- Removable lid of a brewer's head; two warmers and a pour-in opening sit on it.
- Datum: centre line, y back from the head's front, z 0 at the underside of the head's front lip. The lip ends at y 9.
- Head walls: 194 mm over the outside, ledges at z −0.8. Rear outer face at y 406, with pilot holes for 3.5 mm screws at x ±70, z −11.2.
- Pour frame at y 48.5: throat 128 × 48 mm, 6 mm corners, clips for 0.8 mm sheet. The throat passes through a fixed guard at z −12 with 2 mm of play. The guard's front edge, turned up at y 4 to 4.8, must catch what drips from the cover's front.
- Warmers at y 164 and 331: each plate stands on a ring 146 to 149 mm across and clears the cover by 7 mm between 58 and 65 mm radius. Heater terminals reach 59 mm from centre. A bracket 160 × 30 mm joins underneath.
- Load: 25 N per warmer.
- Spilled coffee must not run into the warmer openings.
- Comes off for service. 4,000 a year.

Spills decide the shape. Each warmer opening is 120 mm across, enough for the heater's terminals, and the sheet around it is embossed into a dam 2 mm high. The dam's foot is 130 mm across, so it hides under the plate and leaves flat sheet outside it for the bracket's welds.

Skirts 20 mm deep on both sides and the rear carry water down outside the head, with 0.4 mm of clearance at each side wall.

The space between lip and ledges sets the sheet at 0.8 mm, in stainless 304. The blank is stamped, pierced and embossed first and folded on a press brake afterwards, because the dams need a flat blank.

To fix it, a tongue 169 mm wide slides 3.5 mm under the front lip, and two screws go through 4.5 mm holes in the rear skirt. No screw shows on top. For service the pour frame is unclipped first, since its throat would catch on the guard; then two screws free the cover, and its leads are unplugged. The pour opening is 128.6 × 48.6 mm, 0.3 mm clear all round.

The model, in FreeCAD:

```python
"""Top cover. y 0 lies 26 mm in front of the head's front; z 0 is the underside of the head's front lip."""

import math

import FreeCAD as App
import Part
from FreeCAD import Vector

T, R = 0.8, 1  # stainless sheet, and its inner bend radius
TOP_Z = 564
HEAD_W, FACE_Y, BACK_Y = 194, 26, 432
LIP = 9
SKIRT = 20
RAIL_X = 86.5
CLEAR = 4.5
COVER_SCREWS = [(-70, TOP_Z - 12), (70, TOP_Z - 12)]
TOP_WARMER_YS = 190, 357
WARMER_HOLE = 120
DAM_D, DAM_H = 126, 2  # the panel is embossed round each hole, so that spills stay outside
POUR_Y = 74.5
THROAT = (124, 44)
WALL = 2
GUARD_Y = 30
COVER_Z = TOP_Z - T


def upright_edges(shape):
    return [e for e in shape.Edges if abs(e.tangentAt(e.FirstParameter).z) > 0.999]


def flange(sheet, a, b, up, high):
    """Bends a flange up from the edge a to b of the sheet, which lies to the left; its ends are relieved."""
    a, b, up = Vector(*a), Vector(*b), Vector(*up)
    way, zone = b - a, R + 1.6 * T
    along = Vector(way).normalize()
    inward = up.cross(along)

    def at(u, v):
        return a + inward * u + up * v

    def line(p, q):
        return Part.LineSegment(at(*p), at(*q)).toShape()

    def arc(p, radius, q):
        mid = R + T - radius * math.sqrt(0.5)
        return Part.Arc(at(*p), at(mid, mid), at(*q)).toShape()

    relief = Part.Face(
        Part.makePolygon([at(-1, -1), at(zone, -1), at(zone, T), at(-1, T), at(-1, -1)])
    )
    relief = relief.translated(along * (-1.25 * T)).extrude(along * (way.Length + 2.5 * T))
    profile = Part.Wire(
        [
            line((0, high), (0, R + T)),
            arc((0, R + T), R + T, (R + T, 0)),
            line((R + T, 0), (zone, 0)),
            line((zone, 0), (zone, T)),
            line((zone, T), (R + T, T)),
            arc((R + T, T), R, (T, R + T)),
            line((T, R + T), (T, high)),
            line((T, high), (0, high)),
        ]
    )
    bend = Part.Face(profile).extrude(way)
    return sheet.cut(relief).fuse(bend).removeSplitter()


x, front, back, tongue = HEAD_W / 2 + T + 0.4, FACE_Y + LIP + 0.3, BACK_Y + T, RAIL_X - 2

cover = Part.makeBox(2 * x, back - front, T, Vector(-x, front, -T))
guard = Part.makeBox(2 * tongue, front - GUARD_Y - 1.5, T, Vector(-tongue, GUARD_Y + 1.5, -T))
guard = guard.makeFillet(2, [e for e in upright_edges(guard) if e.CenterOfMass.y < front - 1])
cover = cover.fuse(guard).removeSplitter()

cover = flange(cover, (x, back, 0), (x, front, 0), (0, 0, -1), SKIRT)
cover = flange(cover, (-x, front, 0), (-x, back, 0), (0, 0, -1), SKIRT)
cover = flange(cover, (5 - x, back, 0), (x - 5, back, 0), (0, 0, -1), SKIRT)
corners = [
    e
    for e in cover.Edges
    if e.CenterOfMass.z < 0.01 - SKIRT and e.CenterOfMass.y < front + 0.01
]
cover = cover.makeFillet(8, corners)

throat_x, throat_y = THROAT[0] + 2 * WALL + 0.6, THROAT[1] + 2 * WALL + 0.6
throat = Part.makeBox(throat_x, throat_y, T, Vector(-throat_x / 2, POUR_Y - throat_y / 2, -T))
cover = cover.cut(throat.makeFillet(6, upright_edges(throat)))

# Opens the panel and raises a dam round each hole.
top = [(DAM_D / 2 + DAM_H, 0), (DAM_D / 2, DAM_H), (WARMER_HOLE / 2, DAM_H)]
outline = top + [(r, h - T) for r, h in top[::-1]]
dam = Part.Face(Part.makePolygon([Vector(r, 0, h) for r, h in outline + outline[:1]]))
dam = dam.revolve(Vector(0, 0, 0), Vector(0, 0, 1), 360)
for y in TOP_WARMER_YS:
    cover = cover.cut(Part.makeCylinder(DAM_D / 2 + DAM_H, 6, Vector(0, y, -3)))
    cover = cover.fuse(dam.translated(Vector(0, y, 0)))

for u, z in COVER_SCREWS:
    cover = cover.cut(
        Part.makeCylinder(CLEAR / 2, 6, Vector(u, back - 3, z - COVER_Z), Vector(0, 1, 0))
    )

result = cover.removeSplitter()
Part.show(result)
```
